The rear shell closes a robot's camera head and clamps what is inside. Quantity: 400 a year.

Measure from the lens axis and from the joint plane with the front shell. The joint's rim is 27 mm wide at the top (19.5 above the axis), 36 at 11 above, 35 at 9 below and 31 at the bottom (24 below). Behind the plane lies a camera board 1.2 mm thick, with screw holes at ±9.5 both ways. At the two lower holes a carrying tongue, 3.5 thick, lies behind the board; it enters from below, 22 wide, and broadens to 25.2 round the holes.

Four 2.2 × 13 tapping screws, heads 4.2 across, go in from the rear and must bite at least 6 mm into the front shell, whose pilots are 9.9 deep. The camera's lead leaves to the rear through a 7.5 mm bush, 8 below the axis. Inside, 75 mm of it must lie in a loop, so that it can be plugged in with the head open.

Clamping decides the inside. Each screw lies in a well whose floor is 6.3 mm behind the joint, so 6.7 mm of its 13 bites into the front shell. The upper two wells stand on the camera board, the lower two on the tongue 3.5 mm further back, so one set of screws holds everything. The wells are 4.8 mm wide at the floor and open rearward.

The shell is 18.5 mm deep, which leaves the lead's loop room between the wells; the upper nape slopes off. It is moulded in ABS with walls of nominally 1.6 mm, to match a shell that is handled; they run from 1.3 at the top of the nape's slope to 2.2 at its foot, and are 1 round the wells. Sides and wells widen toward their openings, and the bush's hole points along the draw, so two plates make it without slides.

A notch 23 mm wide and 5.2 deep in the lower rim lets the tongue in with half a millimetre to spare behind it; its sides draw in by 2° toward the rear, which leaves 0.3 at each side by the tongue's rear face. The shell goes on from the rear, as the tongue's broad end would not pass the notch from below. The gate is at the rim beside it.

CAD program (build123d, mm):

```python
"""Head back."""

from build123d import *

TAPPER_CLEAR = 2.5
CRADLE_PLAY = 0.5
POST_W = 22
HEAD_WALL = 1.6
HEAD_BACK = 18.5
HEAD_RIM = [(13.5, 19.5), (18, 11), (17.5, -9), (15.5, -24)]  # half outlines: x, z
HEAD_NAPE = [(13.2, 16), (17.7, 7), (17.2, -9), (15.2, -23.7)]
HEAD_REAR = [(13, 0), (16.5, -3), (15.5, -14), (14, -19)]
NAPE_Y = 9
CAMERA = (27, 30, 1.2)
CAMERA_HOLES = 19
TONGUE_T = 3.5
HEAD_WELL_D = 4.8
BUSH_D = 7.5
BUSH_Z = -8
WELL_FLOOR = CAMERA[2] + TONGUE_T + HEAD_WALL
BELOW = (Align.CENTER, Align.CENTER, Align.MAX)
ABOVE = (Align.CENTER, Align.CENTER, Align.MIN)


def both_sides(half):
    """An outline from its half at +x, listed from the top down."""
    return [(-x, y) for x, y in half] + half[::-1]


def flat_shape(points):
    """A polygon whose face looks up, whichever way its corners run."""
    turning = sum(a[0] * b[1] - b[0] * a[1] for a, b in zip(points, points[1:] + points[:1]))
    with BuildSketch() as shape:
        Polygon(*(points if turning > 0 else points[::-1]), align=None)
    return shape.sketch


def grid(pitch_x, pitch_y, x=0, y=0):
    return [(x + i * pitch_x / 2, y + j * pitch_y / 2) for i in (-1, 1) for j in (-1, 1)]


HEAD_HOLES = grid(CAMERA_HOLES, CAMERA_HOLES)


def head_loft(*rows, wall=0):
    """A faceted body through half outlines, each given with its y; with wall, the room inside it."""
    with BuildPart() as body:
        for y, half in rows:
            with BuildSketch(Plane.XZ.offset(-y)):
                top, *sides, bottom = half
                add(flat_shape(both_sides([(top[0] - wall * 0.7, top[1] - wall), *[(x - wall, z) for x, z in sides], (bottom[0] - wall, bottom[1] + wall)])))
        loft(ruled=True)
    return body.part


def nape_body():
    """The back of the head, with the wells that its screws lie in."""
    with BuildPart() as body:
        add(head_loft((0, HEAD_RIM), (NAPE_Y, HEAD_NAPE), (HEAD_BACK, HEAD_REAR)))
        with Locations(*[Plane.ZX.offset(WELL_FLOOR).location * Pos(*p) for p in HEAD_HOLES]):
            Cone(HEAD_WELL_D / 2, HEAD_WELL_D / 2 + 0.25, HEAD_BACK - WELL_FLOOR, align=ABOVE, mode=Mode.SUBTRACT)
    return body.part


with BuildPart() as room:
    add(head_loft((0, HEAD_RIM), (NAPE_Y - 0.6, HEAD_NAPE), (HEAD_BACK - HEAD_WALL, HEAD_REAR), wall=HEAD_WALL))
    fillet(room.edges().filter_by_position(Axis.Y, 1, HEAD_BACK), HEAD_WALL / 2)
with BuildPart() as shell:
    add(nape_body())
    add(room.part, mode=Mode.SUBTRACT)
    for x, z in HEAD_HOLES:  # wells for the screws; the lower two stand on the carrying tongue
        start = CAMERA[2] + TONGUE_T * (z < 0)
        with Locations(Plane.ZX.offset(start).location * Pos(z, x)):
            Cone(HEAD_WELL_D / 2 + 1, HEAD_WELL_D / 2 + 1.3, HEAD_BACK - start, align=ABOVE)
    add(nape_body(), mode=Mode.INTERSECT)
    with Locations(*[Plane.ZX.offset(WELL_FLOOR).location * Pos(*p) for p in HEAD_HOLES]):
        Cylinder(TAPPER_CLEAR / 2, WELL_FLOOR, align=BELOW, mode=Mode.SUBTRACT)
    with Locations(Plane.ZX.offset(HEAD_BACK).location * Pos(BUSH_Z, 0)):  # for the lead's bush, and wide enough for its plug
        Hole(BUSH_D / 2, 2 * HEAD_WALL)
    with BuildSketch(Plane.XY.offset(HEAD_RIM[-1][1])):  # notch for the tongue
        Trapezoid(POST_W + 1, CAMERA[2] + TONGUE_T + CRADLE_PLAY, 88, align=(Align.CENTER, Align.MIN))
    extrude(amount=2 * HEAD_WALL, mode=Mode.SUBTRACT)

result = shell.part
```
